This part joins a round forearm tube to the crank that carries a robot's wrist.

Datum: the centre of the face toward the crank.
- Tube: 72 mm outside. Its end is bored to 66 mm and has four 4.5 mm holes at 45 degrees, 10 mm from the end.
- Crank: a flat end covering y -12 to 20 and z -22 to 22, with M5 threads at y = -5 and 13, z = ±13, 12 mm deep.
- A 5 mm cable passes beside the crank at y = -20, z = 0, in a snap-in bush for a 12 mm hole and a 6 mm wall. The bush's flange, inside the tube, is 13.7 mm across.

A 5 kg load sits 407 mm beyond the face; with the hand's own weight the bending moment is about 27 N m. Twist reaches 54 N m, the peak of the drive that rolls the forearm. The joint must come apart for service. 60 a year, outdoors.

Round tube on one side and flat crank on the other call for a flanged plug. I turn it from 6061 bar, so spigot and face run true to each other, and drill the holes in a jig.

The disc is 72 mm across, flush with the tube, and 6 mm thick, as the cable bush requires. Four M5 screws pass through it from inside. In the worse direction their rows are 18 mm apart, so 27 N m loads each with 27 / 0.018 / 2 = 750 N. They stand 15.8 mm from their common centre, so 54 N m of twist adds 54 / 0.0158 / 4 = 850 N in shear. Both together are well within an M5.

An 18 mm long spigot slips into the 66 mm bore with 0.03 mm play and takes the bending. Four M4 screws through the tube, 16 mm behind the face, stop it from turning or pulling out. At 54 N m of twist each takes 54 / 0.033 / 4 = 410 N in shear, which an M4 bears easily.

The spigot is hollow, with a 6 mm wall. That is enough thread for the M4 screws, and the 54 mm opening just clears the bush's flange and leaves room to reach the M5 heads.

CAD program (CadQuery, mm):

```python
"""Wrist plug."""

import math
import cadquery as cq

CLEARANCE = {2: 2.4, 3: 3.4, 4: 4.5, 5: 5.5, 6: 6.6, 8: 9}  # ISO 273, medium
SLIP = 0.03  # taken off a spigot that slips into its bore
FOREARM_D = (88, 72)
FOREARM_SEAT = (80, 66)
BUSH_D, BUSH_AT = 12, -20  # the cable's way through the plug
PLUG_SCREWS = [(y, z) for y in (-5, 13) for z in (-13, 13)]


def make_wrist_plug():
    """Its origin is the centre of the face toward the crank, and Z points to the crank; X and Y are the brief's y and z."""
    seat = FOREARM_SEAT[1] / 2 - SLIP / 2
    rim = FOREARM_D[1] / 2
    plug = (
        cq.Workplane("XZ")
        .polyline([
            (0, -6),
            (seat - 6, -6),
            (seat - 6, -24),
            (seat - 0.8, -24),
            (seat, -24 + 0.8),
            (seat, -6),
            (rim, -6),
            (rim, -0.4),
            (rim - 0.4, 0),
            (0, 0),
        ])
        .close()
        .revolve(360, (0, 0, 0), (0, 1, 0))
        .copyWorkplane(cq.Workplane("XY"))
        .pushPoints(PLUG_SCREWS)
        .hole(CLEARANCE[5], 6)
        .copyWorkplane(cq.Workplane("XY"))
        .pushPoints([(BUSH_AT, 0)])
        .hole(BUSH_D, 6)
    )
    for angle in (45, 135, 225, 315):
        way = (math.cos(math.radians(angle)), math.sin(math.radians(angle)), 0)
        tapped = cq.Workplane(cq.Plane(origin=(0, 0, -16), xDir=(0, 0, 1), normal=way)).circle(4 / 2).extrude(seat + 1)
        plug = plug.cut(tapped)
    return plug


result = make_wrist_plug()
```
